If one pole of a three-pole breaker trips, its trip lever has to unlatch the lever of the next pole, 18 mm away and up to 415 V apart; two links in each breaker carry that movement, 2,000 a year. Across the breaker, in mm from the first pole's middle plane, the first lever has a six-sided socket, 1.92 across flats, that opens at 0.9 and ends at -3.4; the case's walls have slots 2.6 wide from 7.5 to 10.5; and the fork to be pushed stands from 10.8 to 13.4, where the second lever's plate begins. All of these lie 6.5 from the levers' common axis, the second lever must turn by up to 11°, and it resists with 1.3 N at a radius of 17, which is 3.4 N at the fork.

A straight pin does this job, provided that it insulates and hardly bends. Steel would carry metal through the wall between two phases. Plain nylon is too soft: 3.4 N acts 11 mm from the socket, and at a modulus of 3 GPa a 2 mm rod would give 0.6 mm, or more than 5° of the 11° at this radius. Pultruded glass fibre, at about 35 GPa, gives 3.4 x 11³ / (3 x 35,000 x 0.785) = 0.05 mm. The 2 mm diameter crushes the flats of the socket by 0.08 mm and so holds by friction, and it leaves 0.3 mm on each side in the walls' slots. At 16.5 mm long the bar fills the socket, overlaps the fork by 2.3 mm and stops 0.3 mm short of the second lever's plate. The section is constant, so the bars are sawn from rod and need no mould.

CAD program (build123d, mm):

```python
"""Trip bar, drawn along z, which runs across the breaker. Its end in the socket is z = 0, so the first pole's middle plane is z = 3.4."""

from functools import cache
from build123d import *

SPRING_PEG = 2
TRIP_BAR_L = 16.5


def disc(d, at=(0, 0)):
    with BuildSketch() as sketch:
        with Locations(at):
            Circle(d / 2)
    return sketch.sketch


def pad(sketches, start, end, plane=Plane.XY, draft=0, mode=Mode.ADD, blend=0):
    """Extrudes one sketch or several between two levels over a plane; draft narrows them toward the end, whose edges are rounded to `blend`."""
    solids = []
    for sketch in sketches if isinstance(sketches, list) else [sketches]:
        for face in sketch.faces():
            solid = Solid.extrude(face, (0, 0, abs(end - start)))
            if draft:
                solid = solid.draft(solid.faces() - solid.faces().filter_by(Plane.XY), Plane.XY, draft)
            if blend:
                solid = solid.fillet(blend, solid.edges().group_by(Axis.Z)[-1])
            solids.append(plane.offset(start).location * (solid if end > start else solid.mirror(Plane.XY)))
    add(solids, mode=mode)


def slab(sketch, thickness):
    with BuildPart() as part:
        pad(sketch, 0, thickness)
    return part.part


@cache
def make_trip_bar():
    return slab(disc(SPRING_PEG), TRIP_BAR_L)


result = make_trip_bar()
```
